Needed: 1.6 million a year, 32 in each mower. The front wheels carry small rubber rollers round their rims so that they can slide sideways, and this is the hard centre of one roller.

It turns on a fixed stainless pin, 4 mm in diameter, between two cheeks 41.8 mm apart. A rubber tread is cured directly onto it at about 160 °C. The tread is 40.4 mm long, centred between the cheeks, 31 mm across in the middle and 26 at the ends. It must not creep along the core.

In the worst case one roller carries 83 N, and in a quick turn it spins at about 1,000 rpm for a second or two. There is no lubrication, and wet soil and grass get in.

83 N on a 4 mm pin over 41 mm is only 0.5 MPa on average, and 2 MPa if just the middle quarter touches, so a plain plastic bore is enough and no bushes are needed. PA6 slides on stainless steel without grease and melts well above the rubber's curing temperature. At 1.6 million a year it has to be a simple moulding.

The core is 41.2 mm long. That leaves about 0.6 mm of end play between the cheeks, and since the tread is shorter, plastic and not rubber rubs on them. The bore is 4.3 mm in the middle and opens to 4.7 at both ends, so two core pins can draw out in opposite directions and the pin keeps 0.3 mm of play.

Outside, the tube tapers from 11.6 mm to 11 mm at the ends. A collar, 18 mm across and 2.4 thick, stands in the middle, buried in the rubber. It locks the tread lengthwise and gives the mould its parting line.

The part in build123d (millimetres):

```python
"""Roller core."""

import math
from build123d import *

ROLLER_HALF = 20.2


def outline(corners, inset=0, z=0):
    """A closed line of straights and corner radii, set in by inset."""
    spots = [Vector(c[0], c[1], z) for c in corners]
    hand = math.copysign(1, sum(a.cross(b).Z for a, b in zip(spots, spots[1:] + spots[:1])))
    bends = []
    for k, (spot, corner) in enumerate(zip(spots, corners)):
        come, go = (spot - spots[k - 1]).normalized(), (spots[(k + 1) % len(spots)] - spot).normalized()
        turn = math.atan2(come.cross(go).Z, come.dot(go))
        inward = Vector(0, 0, hand).cross(come + go).normalized()
        spot, convex = spot + inward * inset / math.cos(turn / 2), math.copysign(1, turn * hand)
        radius = max(corner[2] - convex * inset, 0.5) if len(corner) > 2 and corner[2] else 0
        leg = radius * math.tan(abs(turn) / 2)
        bends.append((spot - come * leg, spot + inward * convex * radius * (1 / math.cos(turn / 2) - 1), spot + go * leg))
    edges = []
    for (start, middle, end), following in zip(bends, bends[1:] + bends[:1]):
        if start != end:
            edges.append(Edge.make_three_point_arc(start, middle, end))
        edges.append(Edge.make_line(end, following[0]))
    return Wire(edges)


def turned(profile):
    """A profile of (r, z, radius) revolved about z."""
    return Solid.revolve(Face(outline(profile)).rotate(Axis.X, 90), 360, Axis.Z)


end = ROLLER_HALF + 0.4
with BuildPart() as core:
    add(turned([(2.15, 0), (2.35, -end), (5.5, -end), (5.8, -1.2), (9, -1.2), (9, 1.2), (5.8, 1.2), (5.5, end), (2.35, end)]))

result = core.part
```
